A camera cage tilts between a motor on one side and a plain bearing point on the other. This piece puts the free side's bearing on the end of a carbon tube.

Origin: where tube axis (z) and tilt axis (x, toward the camera) cross.
- The tube is 25 outside and 23 inside, and begins at z = 22.
- Bearing 688 (8 x 16 x 5), its camera-side face at x = 4.5. It goes in from the camera side.
- The 8 mm axle reaches to x = -3. Its 25 mm flange turns at x = 8, and the cage's clamp sweeps a circle of 32 mm radius at x = 14.
- Load: 80 N across the axle in a hard landing. The motor side takes the thrust.
- 20 a year, outdoors in dry weather.

The tube end is round and the bearing lies across it, so I turn a 26 mm bar of 6061-T6 and then mill and bore it crosswise.

A spigot 22.8 across and 30 long is bonded into the tube with 0.2 of play for the adhesive. It is bored to 18, which leaves a 2.4 mm wall.

At full diameter the head would reach x = 13 and foul the axle's flange at 8. Two flats bring it down to 9 thick, which leaves 3.5 to the flange. They end at z = 14.5, 2 mm beyond the flange's edge. Above them the body is round again and clears the sweeping clamp by 1 mm.

The bearing is pressed 5 deep against a 4 mm shoulder. A 13.5 mm hole through the shoulder lets the axle's end run free. Round the bearing 4 to 5 mm of metal remains at the domed end, ample for 80 N.

CAD program (FreeCAD, mm):

```python
"""Idler housing. The side tube runs along z; the tilt axis is x, and the bearing goes in from +x."""

import math
import FreeCAD as App
import Part
from FreeCAD import Vector

GLUE = 0.2  # play on the diameter of a bonded tube
PRESS = 0.012  # interference of a pressed outer ring; an inner ring has half as much
LEAD = 0.4  # lead-in chamfers
SIDE_BORE = 23
IDLER_D, IDLER_NECK, IDLER_END, IDLER_SPIGOT, IDLER_T, IDLER_WAY = 26, 14.5, 22, 30, 9, 13.5
IDLER_BEARING = (8, 16, 5)  # 688


def half_section(outside, inside):
    """The face of a turned piece. Points are (radius, z), rising; (radius, z, r) is reached by a convex arc."""
    points = [*outside, *inside[::-1], outside[0]]
    edges = []
    for a, b in zip(points, points[1:]):
        start, end = Vector(a[0], 0, a[1]), Vector(b[0], 0, b[1])
        chord = end - start
        if chord.Length < 1e-6:
            continue
        if len(b) > 2:
            rise = b[2] - math.sqrt(b[2] ** 2 - chord.Length ** 2 / 4)
            outward = Vector(chord.z, 0, -chord.x).normalize()
            middle = (start + end) * 0.5 + outward * rise
            edges.append(Part.Arc(start, middle, end).toShape())
        else:
            edges.append(Part.LineSegment(start, end).toShape())
    return Part.Face(Part.Wire(edges))


def hole(d, depth, at, way):
    """A hole from a point, against the way its mouth faces."""
    return Part.makeCylinder(d / 2, depth, at, way * -1)


def lead_in(d, at, way, size=LEAD):
    """A chamfer at the mouth of a hole."""
    return Part.makeCone(d / 2 + size, d / 2, size, at, way * -1)


IDLER_SPIGOT_R, IDLER_TOP = (SIDE_BORE - GLUE) / 2, IDLER_END + IDLER_SPIGOT
IDLER_OUT = [(0, -IDLER_D / 2), (IDLER_D / 2, 0, IDLER_D / 2), (IDLER_D / 2, IDLER_END), (IDLER_SPIGOT_R, IDLER_END), (IDLER_SPIGOT_R, IDLER_TOP - 0.6), (IDLER_SPIGOT_R - 0.6, IDLER_TOP)]
IDLER_IN = [(0, -IDLER_D / 2), (0, IDLER_END - 3), (9, IDLER_END - 3), (9, IDLER_TOP)]

part = half_section(IDLER_OUT, IDLER_IN).revolve(Vector(0, 0, 0), Vector(0, 0, 1), 360)
for x in (-IDLER_T / 2 - 20, IDLER_T / 2):
    corner = Vector(x, -IDLER_D, IDLER_NECK - 2 * IDLER_D)
    part = part.cut(Part.makeBox(20, 2 * IDLER_D, 2 * IDLER_D, corner))

mouth, way = Vector(IDLER_T / 2, 0, 0), Vector(1, 0, 0)
part = part.cut(hole(IDLER_BEARING[1] - PRESS, IDLER_BEARING[2], mouth, way))
part = part.cut(lead_in(IDLER_BEARING[1] - PRESS, mouth, way))
part = part.cut(hole(IDLER_WAY, IDLER_T, mouth, way))

result = part.removeSplitter()
Part.show(result)
```
